This rod links the piston of a 10 bar air cylinder to a guided plate, pushing with 285 N and pulling with 253 N over 255 mm. With its plate end as datum, the first 12 mm screw into a 1/4-28 thread, open at the front for a key, and a 4 mm locknut follows. A 6.39 mm bronze bush surrounds the rod from 19 to 35 mm when retracted, with a rubber lip seal behind it, and both run on the rod as it moves out. At the other end an 8 mm long sleeve with a 5.2 mm bore starts at 315 mm, and the piston at 323 mm, with a 5.2 mm pilot bore 6 mm deep and then an M5 thread to 15.3 mm. The air may be damp outside, and 1,000 rods are needed a year.

Bush and seal need a smooth, rust-free surface, so the rod is 303 stainless, turned at both ends and ground to 6.35 mm. It has no spanner flats, so only ground surface enters the bush. A 3 mm hexagon socket in the plate end turns it instead.

The front thread is 17.5 mm long, enough for plate and locknut, and stops 1.6 mm short of the bush.

Fully out, 262 mm stands free. With pinned ends it buckles at π² x 193,000 x 79.8 / 262² = 2.2 kN, nearly eight times the push.

At 315 mm the rod steps down to a 5.18 mm plain stud that centres sleeve and piston, then to M5. The shoulder takes the push through the sleeve. The pull goes through the thread: 253 N on 14.2 mm² is 18 MPa, before preload. A short relief at the shoulder lets the sleeve seat squarely. The whole rod is 337 mm long.

The model, in CadQuery:

```python
"""Piston rod."""

import math
import cadquery as cq


class Tapped:
    """A tapped hole: thread, tap drill, and the depth of each at full diameter."""

    def __init__(self, d, pitch, drill, depth, drilled):
        self.d = d
        self.pitch = pitch
        self.drill = drill
        self.depth = depth
        self.drilled = drilled


class Socket:
    """A broached hexagon socket: its key and depth, and the pilot hole that takes the chips."""

    def __init__(self, key, depth, drill, drilled):
        self.key = key
        self.depth = depth
        self.drill = drill
        self.drilled = drilled


STROKE = 255
OVERTRAVEL = 1  # left to the piston when the bumpers land
GAP = 3  # plate to block, retracted
LEAD_IN = 0.5
EDGE_BREAK = 0.3
DRILL_POINT = 118
PLATE_T = 17
NOTCH_Z = 25
TUBE_L = 290
SPIGOT_L = 8
HEAD_L = SPIGOT_L + 19
PISTON_L = TUBE_L - 2 * SPIGOT_L - STROKE - OVERTRAVEL
SLEEVE_L = 8
PISTON_HOLE = Tapped(5, 0.8, 4.2, 15.3, 17)  # blind, so no air passes through the piston
PILOT_D = 5.2
ROD_D = 6.35
ROD_IN_PLATE = 12
ROD_SOCKET = Socket(3, 3.5, 3.1, 4.5)  # a key reaches it through the plate, so the rod needs no flats
STUD_D, STUD_L, STUD_THREAD_L = PILOT_D - 0.02, SLEEVE_L + 14, 9.5  # M5 at its end, plain where it centres sleeve and piston
STUD_RELIEF_D, STUD_RELIEF_W = 4.8, 1
CENTRE_ANGLE, CENTRE_DEPTH = 60, 1.5  # centre hole in the stud
BLOCK_Z = PLATE_T + GAP
HEAD_Z = BLOCK_Z + NOTCH_Z + HEAD_L
TUBE_Z = HEAD_Z - SPIGOT_L
CAP_Z = TUBE_Z + TUBE_L - SPIGOT_L
ROD_Z = PLATE_T - ROD_IN_PLATE
ROD_L = CAP_Z - PISTON_L - SLEEVE_L + STUD_L - ROD_Z


def revolved(points):
    """A closed outline of (radius, z), revolved about Z."""
    return cq.Workplane("XZ").polyline(points).close().revolve(360, (0, 0, 0), (0, 1, 0))


def point_length(d):
    """How far a twist drill's point runs ahead of its full diameter."""
    return d / 2 / math.tan(math.radians(DRILL_POINT / 2))


def hex_socket(socket):
    """The room of a socket that goes up from z = 0."""
    r = socket.drill / 2
    pilot = revolved([
        (0, 0),
        (r + EDGE_BREAK, 0),
        (r, EDGE_BREAK),
        (r, socket.drilled),
        (0, socket.drilled + point_length(socket.drill)),
    ])
    across_corners = socket.key / math.cos(math.radians(30))
    return cq.Workplane("XY").polygon(6, across_corners).extrude(socket.depth).union(pilot)


def stud_profile():
    """From the rod's shoulder to its inner end: relief, plain pilot, thread, lead-in."""
    shoulder = ROD_L - STUD_L
    crest, run_out = PISTON_HOLE.d / 2, ROD_L - STUD_THREAD_L - LEAD_IN
    return [
        (STUD_RELIEF_D / 2, shoulder),
        (STUD_RELIEF_D / 2, shoulder + STUD_RELIEF_W),
        (STUD_D / 2, shoulder + STUD_RELIEF_W),
        (STUD_D / 2, run_out - EDGE_BREAK),
        (crest, run_out),
        (crest, ROD_L - LEAD_IN),
        (crest - LEAD_IN, ROD_L),
    ]


r, shoulder = ROD_D / 2, ROD_L - STUD_L
centre = CENTRE_DEPTH * math.tan(math.radians(CENTRE_ANGLE / 2))
profile = [(0, 0), (r - LEAD_IN, 0), (r, LEAD_IN), (r, shoulder), *stud_profile(), (centre, ROD_L), (0, ROD_L - CENTRE_DEPTH)]

result = revolved(profile).cut(hex_socket(ROD_SOCKET))
```
